Two identical small gears drive a floor robot: one on the motor's shaft, one at the foot of a vertical drive shaft.

- Shafts: 2 mm steel, with a fine knurl 2.04 mm across its crests.
- Each meshes at right angles with an acetal face gear, module 0.5, 20°, of 32 teeth at the motor and 24 at the drive shaft. Ratios 4:1 and 3:1.
- The face gears' tooth roots lie 2.75 mm from the pinion's axis and their tips 1.7 mm. Their teeth are 1.2 mm wide.
- Measured from the shaft's end, those teeth lie at 1 to 2.2 mm on the motor and 2.5 to 3.7 mm on the drive shaft. A sleeve begins 5.2 mm from the drive shaft's end.
- Motor: 10,000 rpm. Drive shaft: 3.3 mN·m at a wall, up to 47 mN·m if the motor stalls.
- Greased, indoors.
- 100,000 a year.

The ratios fix 8 teeth. So few would have weak roots, so the profile is shifted outward by 0.3 module. The tips are 5.2 mm across and the roots 3.05 mm, which leaves 0.54 mm of wall over the bore.

PA6 runs well against acetal and stretches over a knurl without splitting. The bore is 1.97 mm, and the knurl's crests sink in to carry the torque. A small lead-in starts the press. A ring gate on the end face avoids a weld line in that thin wall.

A length of 5 mm covers both meshing positions and stays 0.2 mm short of the sleeve.

At a wall the tooth takes 3.3 / 2 = 1.65 N. With a root about 0.7 mm thick, 1 mm of height and 1.2 mm of contact, that is about 17 MPa. At stall the same sum exceeds nylon's strength. The tooth is wider than its contact, which helps, but stall has to be tested.

CAD program (CadQuery, mm):

```python
"""Pinion. z = 0 is the end that goes onto the shaft first; z = 5 lies flush with the shaft's end."""

import cadquery as cq
from math import acos, cos, hypot, pi, radians, sin, tan

LEAD_IN = 0.3
SHAFT_D = 2
PRESS_BORE = SHAFT_D - 0.03  # 1.5% tight: always on a fine straight knurl, whose crests stand only 2.04 across and sink in
MODULE, PRESSURE_ANGLE, BACKLASH, SHIFT = 0.5, 20, 0.1, 0.3
TOOTH_ROOT_R = 0.3 * MODULE
PINION_TEETH, PINION_L, PINION_ADDENDUM = 8, 5, 0.9


def involute(angle):
    return tan(angle) - angle


def half_tooth(teeth, shift, radius):
    """Half the angle that an involute tooth fills at this radius."""
    alpha = radians(PRESSURE_ANGLE)
    base = MODULE * teeth / 2 * cos(alpha)
    thickness = MODULE * (pi / 2 + 2 * shift * tan(alpha)) - BACKLASH / 2
    return thickness / (MODULE * teeth) + involute(alpha) - involute(acos(min(base / radius, 1)))


def spur_wheel(teeth, shift, addendum, length):
    """An involute wheel with a tooth on +y."""
    pitch = MODULE * teeth / 2
    root, tip = pitch + MODULE * (shift - 1.25), pitch + MODULE * (shift + addendum)
    base = pitch * cos(radians(PRESSURE_ANGLE))
    middle = (base + tip) / 2

    def spot(k, side, radius):
        angle = pi / 2 + 2 * pi * k / teeth + side * half_tooth(teeth, shift, radius)
        return radius * cos(angle), radius * sin(angle)

    outline = cq.Workplane("XY").moveTo(*spot(0, -1, root))
    for k in range(teeth):
        if k > 0:
            outline = outline.lineTo(*spot(k, -1, root))
        outline = (
            outline.lineTo(*spot(k, -1, base))
            .threePointArc(spot(k, -1, middle), spot(k, -1, tip))
            .lineTo(*spot(k, 1, tip))
            .threePointArc(spot(k, 1, middle), spot(k, 1, base))
            .lineTo(*spot(k, 1, root))
        )
    return (
        outline.close()
        .extrude(length)
        .edges("|Z")
        .filter(lambda e: hypot(e.Center().x, e.Center().y) < root + 0.01)
        .fillet(TOOTH_ROOT_R)
    )


bore = (
    cq.Workplane("XZ")
    .polyline([(0, 0), (PRESS_BORE / 2 + 0.15, 0), (PRESS_BORE / 2, LEAD_IN), (PRESS_BORE / 2, PINION_L), (0, PINION_L)])
    .close()
    .revolve(360, (0, 0, 0), (0, 1, 0))
)

result = spur_wheel(PINION_TEETH, SHIFT, PINION_ADDENDUM, PINION_L).cut(bore)
```
